Grinding dust settles in the open vees on which a grinder's saddle slides. At each end of the saddle's two male vees a wiper has to sweep the bed's flanks before the bearing surfaces reach them, over a travel of 197.

Heights are below the saddle's underside. The bed's vee has 90 degree flanks that would meet at 20. From 17 down there is instead an oil channel, 6 wide with its floor at 21. Used oil must still flow along it past the wiper. It sits between the flat end of the male vee and a steel plate, both 1.5 short of the bed's flanks. A spacer of 6 diameter, at depth 8, keeps them 5 apart.

It works in way oil and abrasive dust and should be cheap to replace. Annual quantity: 1,200.

The sweeping edge has to follow both flanks and take up dust without scratching them, which felt does. It is a flat piece with one hole, so it is die cut from sheet.

The outline is the bed's vee made 0.3 larger, square to each flank, so the felt is pressed on both sides and keeps touching as it wears. That makes it 40.8 wide at the top between sharp corners, and 39.4 once they are rounded by 0.5; the rounding ends above the bed's flanks. Its lower end is cut off flat at 18. It dips 1 into the channel and leaves 3 open below it for the oil.

The felt is 6 thick and is squeezed to the 5 that the spacer allows, so it is gripped up to 1.8 from its wiping edges and can't fold over when the saddle reverses. The hole of 6 fits the spacer.

CAD program (FreeCAD, mm):

```python
"""Way wiper, drawn free and lying flat: y = 0 is the saddle's underside, y points up, and z runs along the vee."""

import math
import FreeCAD as App
import Part
from FreeCAD import Vector

VEE_DEPTH = 18
WIPER_T = 6
WIPER_SQUEEZE = 0.3
WIPER_SCREW_Z, WIPER_SPACER_D = -8, 6
SADDLE_GAP = 2


def saddle_vee(x, inset, crest):
    """A male vee whose flanks lie inset from those of the bed."""
    half = VEE_DEPTH + SADDLE_GAP - inset * math.sqrt(2)
    return [(x - half, 0), (x + crest - half, -crest), (x + half - crest, -crest), (x + half, 0)]


WIPER = [Vector(x, y, 0) for x, y in saddle_vee(0, -WIPER_SQUEEZE, VEE_DEPTH)]

wiper = Part.Face(Part.makePolygon(WIPER + WIPER[:1])).extrude(Vector(0, 0, WIPER_T))
corners = [e for e in wiper.Edges if abs(e.CenterOfMass.z - WIPER_T / 2) < 1e-6]
wiper = wiper.makeFillet(0.5, corners)
wiper = wiper.cut(Part.makeCylinder(WIPER_SPACER_D / 2, WIPER_T, Vector(0, WIPER_SCREW_Z, 0)))

result = wiper
Part.show(result)
```
